A barrier in oil between high-voltage leads and the edges of an earthed steel clamp.

- Datum: underside of the wooden rail that carries the leads, z = 0, on the middle of its length; y is measured outward.
- Clamp: its two edges run lengthwise at y = 92, between z = 0 and −96.
- Leads hang down at y = 117. The thickest bundle is 11.5 mm; the outermost lies at x = 247.
- The rail is 530 mm long, and the shield may be let into it by 4 mm.
- 60 kV impulse; hot mineral oil; no load but its own weight.
- Oil must reach both sides of it.
- 1,500 a year.

Bare oil between a lead and a steel edge is weakest when one long gap can break down in a single path. A solid sheet in the middle splits it in two. Pressboard soaks up oil, so no air stays in it, and at 3 mm it hangs flat by its own stiffness.

With its middle at y = 101, it leaves 7.5 mm of oil to the clamp's edges and about 9 mm to the thickest bundle.

The sheet is 104 mm high. Of that, 4 mm sits glued in the rail, and the rest reaches z = −100, 4 mm below the clamp's lower edge. It runs the rail's full 530 mm, which takes it 12 mm past the outermost bundle.

The two lower corners are rounded 12 mm, so they do not catch or fray when the core is lowered into its tank. The outline is plain enough for a steel-rule die.

The model, in FreeCAD:

```python
"""Lead shield. Hangs between the HV leads and the edges of the top clamp; its upper edge lies on y = 0.

Drawn lying flat: y is its height here, and y = 0 is z = 4 from the rail's underside; z = 0 is the middle of its thickness, which hangs at y = 101 in the brief's axes.
"""

import FreeCAD as App
import Part
from FreeCAD import Vector

LIMB_PITCH = 225
BARRIER_T = 3
RAIL_END = 40
SHIELD_H = 104

SHIELD_L = 2 * (LIMB_PITCH + RAIL_END)

half = SHIELD_L / 2
shield = Part.makeBox(SHIELD_L, SHIELD_H, BARRIER_T, Vector(-half, -SHIELD_H, -BARRIER_T / 2))
lower_corners = [
    e for e in shield.Edges
    if abs(e.CenterOfMass.z) < 0.01 and abs(e.CenterOfMass.y + SHIELD_H) < 0.01
]

result = shield.makeFillet(12, lower_corners)
Part.show(result)
```
